Each rotor of a folding quadcopter has two blades that swing freely on pins of a lower hub. A cap has to keep them there. Take the top of the hub's central boss as datum.

Requirements:
- The hub is 20 x 8 mm in plan with rounded ends. Its boss is 4 mm across, with a pilot hole of 1.15 mm, 3.5 mm deep.
- Two pins, 2.6 mm across and 12 mm apart, stand 0.7 mm above the datum.
- The blades' eyes, 7 mm across, turn on the pins just below the datum, with 0.2 mm of play that must remain.
- At 7,900 rpm each blade pulls outward with about 10 N, and the pins should not carry this from one end only.
- Other parts pass 2.7 mm above the datum when the drone is folded.
- Blades must be replaceable with a small screwdriver.
- Yearly need: 800,000.

The cap does two jobs: it covers the blades' eyes and steadies the free ends of the pins. ABS, moulded, is stiff enough for both and cheap at this number.

It follows the hub's plan, 20 x 8 mm, and is 1.9 mm thick. Its flat underside rests on the central boss, so tightening it can't pinch the blades.

Two blind holes of 2.75 mm take the pin ends. They are 0.9 mm deep for pins that stand 0.7 mm proud, so the pins never lift the cap, and 1 mm of roof stays above them. With both ends held, a pin shares 10 N over two sections of 5.3 mm², about 1 MPa. Holes 12 mm apart, like the pins, would miss this: they would leave 0.075 mm round each pin, and until a pin had leaned that far, its lower end would carry the blade alone. The blade pulls 1.2 mm above the pin's root, so 10 N would bend it there with 12 N mm, about 7 MPa; ABS stands that, but the pin would still be held from one end only. The two holes are therefore 11.85 mm apart, so that their outer walls touch the pins from the start; the 0.15 mm of play all lies on the inner side.

One 1.4 mm tapping screw in the middle holds the cap. Its head is sunk 0.9 mm and bears on 1 mm of plastic; it ends just over 2 mm above the datum, about 0.5 mm below the parts that pass over it. The top edge is rounded by 0.6 mm, and a low ridge runs along the top.

The part in CadQuery (millimetres):

```python
"""Hub cap. The datum, the top of the hub's boss, lies at z = 13.4."""

import math
import cadquery as cq

PLAY = 0.15
SMALL_HEAD = 2.7
SMALL_CLEAR = 1.6
HUB_L, HUB_W, BLADE_PIVOT = 20, 8, 6
CAP_FLOOR = 13.4
CAP_TOP = 15.3
CAP_SEAT = 14.4
BLADE_PIN = 2.6
PIN_TOP = 14.1


def tan(angle):
    return math.tan(math.radians(angle))


def level(z):
    return cq.Workplane("XY", origin=(0, 0, z))


HUB_PLAN = cq.Sketch().rect(HUB_L, HUB_W).vertices().fillet(HUB_W / 2 - 0.3)

cap = (
    level(CAP_FLOOR)
    .placeSketch(HUB_PLAN)
    .extrude(CAP_TOP - CAP_FLOOR, taper=2)
    .faces(">Z")
    .edges()
    .fillet(0.6)
)

# a low ridge along the top
RIDGE_L, RIDGE_W, RIDGE_H = HUB_L - 1.6, 1.2, 0.15
narrowing = 2 * RIDGE_H * tan(72)
ridge = (
    level(CAP_TOP)
    .rect(RIDGE_L, RIDGE_W)
    .workplane(offset=RIDGE_H)
    .rect(RIDGE_L - narrowing, RIDGE_W - narrowing)
    .loft(ruled=True)
)
cap = cap.union(ridge)

pin_x = BLADE_PIVOT - PLAY / 2  # their outer walls touch the pins
cap = (
    cap.copyWorkplane(level(CAP_FLOOR))
    .pushPoints([(pin_x, 0), (-pin_x, 0)])
    .circle((BLADE_PIN + PLAY) / 2)
    .cutBlind(PIN_TOP + 0.2 - CAP_FLOOR)
    .copyWorkplane(level(CAP_FLOOR))
    .circle(SMALL_CLEAR / 2)
    .cutBlind(CAP_TOP - CAP_FLOOR)
    .copyWorkplane(level(CAP_SEAT))
    .circle((SMALL_HEAD + 0.5) / 2)
    .cutBlind(CAP_TOP + 1 - CAP_SEAT)
)

result = cap
```
